Please design the mount for a robot's shoulder motor. It sits in the side of the shoulder casting, and the motor slides with it to tension the belt. Datum: the motor's axis and mounting face, x and y square to the motor's sides.

- Motor: 60 mm square, 1.75 kg, lying level. Pilot 50 mm, flange 7 mm thick, four 5.5 mm holes on a 70 mm circle at 45°. M5 screws come from the motor's side.
- Casting: a round recess, 88 mm across and 8 mm deep, its floor level with the motor's face. The motor passes a 63 mm square window in that floor. M4 threads at (36.5, 0), (0, 36.5), (−36.5, 0) and (−4, −36.5).
- Belt: pulls toward 249.5° from x, 90 N net at peak. The pulley's rim, 41 mm across, starts 5.25 mm above the motor's face, and the belt 6.5 mm above it.
- Adjustment: 1.5 mm in all along the belt.

Dry, under a cover. 800 a year.

The recess is round, so the plate is a plain disc, laser cut from S235, tapped and zinc plated. At 85 mm across it has 1.5 mm of room all round, which covers its 0.8 mm slide each way.

The window's corners come close to the recess wall, so the casting can hold screws only beside the window's flat sides. The motor's own holes lie at the corners. The two sets of four therefore alternate round the disc and don't crowd each other.

The motor's screws thread into the plate. At 5 mm thick it gives M5 one diameter of thread, and still clears the belt by 1.5 mm. The pulley's rim turns over the plate's centre hole, so it doesn't limit the thickness.

Four slots, 4.5 mm wide, are set at 69.5° to x, parallel to the belt. The motor then moves straight along the belt line when the screws are loose. About 3 mm of metal stays outside the slots. A 50.3 mm hole centres the motor.

CAD program (build123d, mm):

```python
"""J2 motor plate."""

import math
from collections import namedtuple
from build123d import *

J2_X = 100
J2_Z = 320
UPPER = 250
ELBOW = 20
FORE = 250
RANGE = {"J1": (-170, 170), "J2": (-160, 65), "J3": (-51, 225), "J4": (-200, 200), "J5": (-135, 135), "J6": (-360, 360)}
CENTRE = (0, 0)
CLEAR = {3: 3.4, 4: 4.5, 5: 5.5, 6: 6.6, 8: 9}
RELIEF_HALF = 50
J1_LEDGE = 121  # seat of the motor plate
HATCH_SCREWS = [(x, y) for x in (-148, -72) for y in (-52, 52)]
SUMP = (-140, 24, -36, 36)  # opening in the underside, through which a hand reaches the J1 pulley and the harness
SUMP_SCREWS = [(x, y) for x in (-135, -62, 11) for y in (-42, 42)]
PANEL_SCREWS = [(y, z) for y in (-47, 47) for z in (22, 76, 130)]
SHOULDER_WEB = 51
UPPER_WEB = 53
ELBOW_FRONT = 61
FORE_RIM = 33
Servo = namedtuple("Servo", "watts torque side corner pilot pcd screw flange shaft stator brake cap_d cap grams")
SERVO_400 = Servo(400, 1.27, 60, 39.5, 50, 70, 5, 7, 14, 62, 26, 48, 15, 1750)
SERVO_150 = Servo(150, 0.48, 40, 26.8, 30, 46, 3, 5, 8, 62, 15, 26, 22, 850)
SERVO_50 = Servo(50, 0.16, 40, 26.8, 30, 46, 3, 5, 8, 36, 15, 26, 8, 500)
Belt = namedtuple("Belt", "pitch width teeth driven driver height motor plate screw ears")
BELT = {"J1": Belt(3, 9, 110, 56, 35, 11, SERVO_400, 5, 5, [(20, 39), (-20, 39), (-20, -39), (20, -39)]),
        "J2": Belt(3, 9, 115, 40, 40, 11, SERVO_400, 5, 4, [(36.5, 0), (0, 36.5), (-36.5, 0), (-4, -36.5)]),
        "J3": Belt(3, 6, 133, 28, 32, 9.3, SERVO_150, 3, 4, [(27, -6), (-6, 25), (-26.5, -14)]),
        "J4": Belt(2, 6, 107, 60, 46, 9.3, SERVO_50, 3, 3, [(24.5, -15.8), (-9.5, 37.5), (-15, 28)]),  # a driver reaches all three from the elbow's back
        "J5": Belt(2, 4, 111, 39, 30, 6.3, SERVO_50, 3, 3, [(26.5, 0), (0, 26.5), (-26.5, 0), (0, -26.5)]),
        "J6": Belt(2, 4, 174, 48, 48, 6.3, SERVO_50, 3, 3, [(26, -12), (26, 2), (0, 26.5)])}
POST = 12  # pillars of the J4 motor plate
PANEL_T = 3
LID_T = 2
BOARD_Z = 114
BOARD_HOLES = [(x, y) for x in (-31.5, 31.5) for y in (-12.5, 12.5)]
POWER_AT, SIGNAL_AT, DSUB_AT, AIR_INLETS, EARTH_AT = (-18, 46), (22, 46), (-18, 80), [(14, 80), (32, 80)], (4, 25)


def frame(origin, z, x):
    return Plane(origin=origin, x_dir=x, z_dir=z).location


def slant(angle):
    """A direction in a link's side view."""
    return math.cos(math.radians(angle)), 0, math.sin(math.radians(angle))


X, Y, Z = Vector(1, 0, 0), Vector(0, 1, 0), Vector(0, 0, 1)


def pitch_radius(belt, teeth):
    return teeth * belt.pitch / math.tau


def centres(belt):
    """The distance between the pulleys at which the belt is taut."""
    r1, r2, c = pitch_radius(belt, belt.driven), pitch_radius(belt, belt.driver), 100
    for _ in range(8):
        a = math.asin((r1 - r2) / c)
        c = (belt.pitch * belt.teeth - r1 * (math.pi + 2 * a) - r2 * (math.pi - 2 * a)) / (2 * math.cos(a))
    return c


BELT_SLANT, FOLD = {"J2": 224.5, "J3": 268.5}, RANGE["J3"][1] + 1  # a screw of each bearing cap lies midway between the belt's spans
STAGE = {"J1": frame((0, 0, J1_LEDGE), Z, -X), "J2": frame((J2_X, -SHOULDER_WEB, J2_Z), -Y, slant(BELT_SLANT["J2"])),
         "J3": frame((0, -UPPER_WEB, UPPER), -Y, slant(BELT_SLANT["J3"])), "J4": frame((ELBOW_FRONT - POST - BELT["J4"].plate, 0, ELBOW), X, -Z) * Rot(0, 0, 14.2),
         "J5": frame((FORE, -FORE_RIM, 0), -Y, -X), "J6": frame((FORE, FORE_RIM, 0), Y, slant(189.5))}
SOCKETS_FACE = {"J1": X, "J2": slant(155), "J3": slant(FOLD), "J4": Z, "J5": slant(135), "J6": Z}
MOTOR = {j: frame((at * Pos(centres(BELT[j]), 0, 0)).position, at.z_axis.direction, SOCKETS_FACE[j]) for j, at in STAGE.items()}


def ring(pcd, count, start=0, at=CENTRE):
    turns = [math.radians(start + 360 * k / count) for k in range(count)]
    return [(at[0] + pcd / 2 * math.cos(t), at[1] + pcd / 2 * math.sin(t)) for t in turns]


def box(u0, u1, v0, v1, r=0):
    return [(u0 + r, v0 + r, r), (u1 - r, v0 + r, r), (u1 - r, v1 - r, r), (u0 + r, v1 - r, r)]


def disc(at, d):
    return [(*at, d / 2)]


def arcs(outline):
    """Each circle with the angle of the outward normal where its arc starts, and the arc's sweep."""
    normals = [math.atan2(b[1] - a[1], b[0] - a[0]) - math.acos((a[2] - b[2]) / math.dist(a[:2], b[:2])) for a, b in zip(outline, [*outline[1:], outline[0]])]
    return [(*c, normals[k - 1], (normals[k] - normals[k - 1]) % math.tau - math.tau * (c[2] < 0)) for k, c in enumerate(outline)]


def face_of(outline):
    if len(outline) == 1:
        return Face(Wire.make_circle(outline[0][2], Plane((*outline[0][:2], 0))))
    spans = [[Vector(u + r * math.cos(a + sweep * f), v + r * math.sin(a + sweep * f)) for f in (0, 0.5, 1)] for u, v, r, a, sweep in arcs(outline)]
    edges = []
    for span, following in zip(spans, [*spans[1:], spans[0]]):
        if (span[0] - span[2]).length > 1e-6:
            edges.append(Edge.make_three_point_arc(*span))
        edges.append(Edge.make_line(span[2], following[0]))
    return Face(Wire(edges))


def plate_outline(joint):
    """A motor plate, in its motor's coordinates."""
    if joint == "J1":
        return box(-31, 31, -46, 46, 6)
    if joint == "J2":
        return disc(CENTRE, 85)
    ears = [(*e, BELT[joint].screw + 1.7) for e in BELT[joint].ears]
    a, b, c, d = [(*p, 4) for p in ring(SERVO_50.pcd, 4, 45)]
    return {"J3": [ears[0], a, *ears[1:], c, d], "J4": [ears[0], a, *ears[1:], c], "J5": [ears[0], a, *ears[1:3], c, ears[-1]],
            "J6": [*ears[:2], (14, 14, 4.3), ears[2], b, (-10, -10, 10), d]}[joint]


def motor_bolts(joint):
    motor = BELT[joint].motor
    return ring(motor.pcd, 4, 45) if motor.side > 40 else ring(motor.pcd, 2, 135 if joint == "J6" else 45)


def slots(joint):
    """The belt is tensioned by sliding the motor's plate along these."""
    way, belt = (MOTOR[joint].inverse() * STAGE[joint]).x_axis.direction * 0.8, BELT[joint]
    return [[(u + s * way.X, v + s * way.Y, CLEAR[belt.screw] / 2) for s in (-1, 1)] for u, v in belt.ears]


POWER_D, SIGNAL_D, AIR_D, DSUB_PITCH = 32, 28, 8, 25
DSUB_SCREWS, BOARD_POSTS = ring(DSUB_PITCH, 2, at=DSUB_AT), [(y, BOARD_Z + z) for y, z in BOARD_HOLES]
Flat = namedtuple("Flat", "thickness outline openings threads")
SHEET = {f"{j} motor plate": Flat(b.plate, plate_outline(j), [disc(CENTRE, b.motor.pilot + 0.3), *slots(j)], {b.motor.screw: motor_bolts(j)}) for j, b in BELT.items()}
SHEET["J1 motor plate"].openings.extend(disc((0, y), 6) for y in (-39, 39))  # for the hooks of the belt tensioner
SHEET["Base cover"] = Flat(LID_T, box(-158, -61, -57, 57, 8), [disc(p, CLEAR[3]) for p in HATCH_SCREWS], {})
SHEET["Bottom plate"] = Flat(LID_T, box(SUMP[0] - 5, SUMP[1] + 5, 2 - RELIEF_HALF, RELIEF_HALF - 2, 8), [disc(p, CLEAR[3]) for p in SUMP_SCREWS], {})
SHEET["Connector plate"] = Flat(PANEL_T, box(-53, 53, 10, 142, 5),
                                [disc(POWER_AT, POWER_D + 0.3), disc(SIGNAL_AT, SIGNAL_D + 0.3), box(DSUB_AT[0] - 9.5, DSUB_AT[0] + 9.5, DSUB_AT[1] - 5.5, DSUB_AT[1] + 5.5, 2),
                                 *(disc(p, AIR_D + 0.3) for p in AIR_INLETS), *(disc(p, CLEAR[4]) for p in PANEL_SCREWS), *(disc(p, CLEAR[3]) for p in BOARD_POSTS)],
                                {3: DSUB_SCREWS, 4: [EARTH_AT]})
name = "J2 motor plate"

thickness, outline, openings, threads = SHEET[name]
with BuildPart() as sheet:
    with BuildSketch():
        add(face_of(outline))
        add([face_of(o) for o in [*openings, *(disc(p, d) for d, spots in threads.items() for p in spots)]], mode=Mode.SUBTRACT)
    extrude(amount=thickness)

result = sheet.part
```
